- Cover the middle of a steering belt on a field robot's wheel pod, between a front and a rear length of cover that go on after it.
- Measure from the steering axis at the deck's top: v to the tail, u across.
- The neighbours' edges are at v 0 and v 107.5. Each ends in a lip 1.3 mm thick and 6.4 mm long that reaches over this piece. Their outside is 124 mm wide and 53 mm high.
- The deck has M4 threads at v 95, u ±55, and a drain slot at v -38.
- The belt reaches 52.9 mm to each side at v 0 and narrows to 45 mm at v 95. The pulley's top is 43 mm up.
- A fixed collar 40 mm across stands on the axis. It carries a V-ring, fitted before the covers, whose lip runs on their roof in a circle 49 mm across and seals the gap round the collar. The leg joint above it leaves 61 mm over the deck, back to v 122, and must not be taken apart.
- Mud, rain, washing.
- 40 pieces a year.

Since the leg joint overhangs the whole piece, it has to slide in from the tail. The collar's hole is 42 mm across, and I cut the front edge at v -6, where a round hole would be only 40.2 mm wide. That would leave the 40 mm collar 0.1 mm to each side, while powder printing can stray by 0.3 mm and paint narrows the mouth further, so the piece could jam on the collar. The mouth's sides therefore run straight from v 0 to the front edge, 42 mm apart, which gives 1 mm to each side. The front neighbour's lip covers what this takes away.

The section is an open channel with 3 mm walls, printed from PA12 powder and painted. That suits a thin shape with stepped edges at forty a year.

At both ends the outer 1.7 mm is taken off over 6.4 mm, which leaves a tongue 1.3 mm thick. The neighbours' lips close over the tongues with 0.4 mm of play. At the sides they shed water outward. The roof is level and its joints have no seal, so some rain and washing water can creep past the tongues there, and has to leave by the deck's drain.

The front lip also holds that end down, so two screws at v 95 are enough. Their pillars are 12 mm across and stand 3.9 mm clear of the belt. The screw heads sink 4 mm into the roof.

The model, in FreeCAD:

```python
"""Middle cover."""

import FreeCAD as App
import Part
from FreeCAD import Vector

POD_HALF = 62
DECK_V = (-140, 355)
SEAM_V = sum(DECK_V) / 2
PRINT_WALL, TOP_COVER_H = 3, 53
LAP, LAP_PLAY = 6, 0.4  # the cover's three lengths overlap
TOP_COVER_SCREWS = [(v, u) for v in (-100, -46, 95, 123, 290) for u in (-55, 55)]
COLLAR_D = 40
CLEAR = {3: 3.4, 4: 4.5, 5: 5.5, 6: 6.6, 8: 9}


def drilled(shape, d, depth, places):
    """Holes down into a face that looks up."""
    return shape.cut([Part.makeCylinder(d / 2, depth, Vector(*p), Vector(0, 0, -1)) for p in places])


first = -LAP
last = SEAM_V + LAP
laps = [-LAP, SEAM_V - LAP_PLAY]
screws = [(v, u) for v, u in TOP_COVER_SCREWS if first < v < last]

inset = (PRINT_WALL + LAP_PLAY) / 2
cover = Part.makeBox(last - first, 2 * POD_HALF, TOP_COVER_H, Vector(first, -POD_HALF, 0))
top_edges = [
    e for e in cover.Edges
    if abs(e.CenterOfMass.z - TOP_COVER_H) < 0.01 and abs(abs(e.CenterOfMass.y) - POD_HALF) < 0.01
]
cover = cover.makeChamfer(1, top_edges)
half = POD_HALF - PRINT_WALL
cover = cover.cut(Part.makeBox(last - first, 2 * half, TOP_COVER_H - PRINT_WALL, Vector(first, -half, 0)))

posts = [Part.makeCylinder(6, TOP_COVER_H - PRINT_WALL, Vector(v, u, 0)) for v, u in screws]
cover = cover.fuse(posts).removeSplitter()
cover = drilled(cover, CLEAR[4] + 0.3, TOP_COVER_H, [(v, u, TOP_COVER_H) for v, u in screws])
cover = drilled(cover, 7.6, 4, [(v, u, TOP_COVER_H) for v, u in screws])

# straight from v 0 to the front edge, to slide in past the collar
r = COLLAR_D / 2 + 1
a, b = Vector(first, -r, TOP_COVER_H), Vector(0, -r, TOP_COVER_H)
c, d = Vector(0, r, TOP_COVER_H), Vector(first, r, TOP_COVER_H)
slot = Part.Wire([
    Part.LineSegment(a, b).toShape(),
    Part.Arc(b, Vector(r, 0, TOP_COVER_H), c).toShape(),
    Part.LineSegment(c, d).toShape(),
    Part.LineSegment(d, a).toShape(),
])
cover = cover.cut(Part.Face(slot).extrude(Vector(0, 0, -PRINT_WALL)))

for v in laps:
    outer = Part.makeBox(LAP + LAP_PLAY, 3 * POD_HALF, 3 * TOP_COVER_H,
                         Vector(v, -1.5 * POD_HALF, -1.5 * TOP_COVER_H))
    inner = Part.makeBox(LAP + LAP_PLAY, 2 * (POD_HALF - inset), 2 * (TOP_COVER_H - inset),
                         Vector(v, inset - POD_HALF, inset - TOP_COVER_H))
    cover = cover.cut(outer.cut(inner))

result = cover.removeSplitter()
Part.show(result)
```
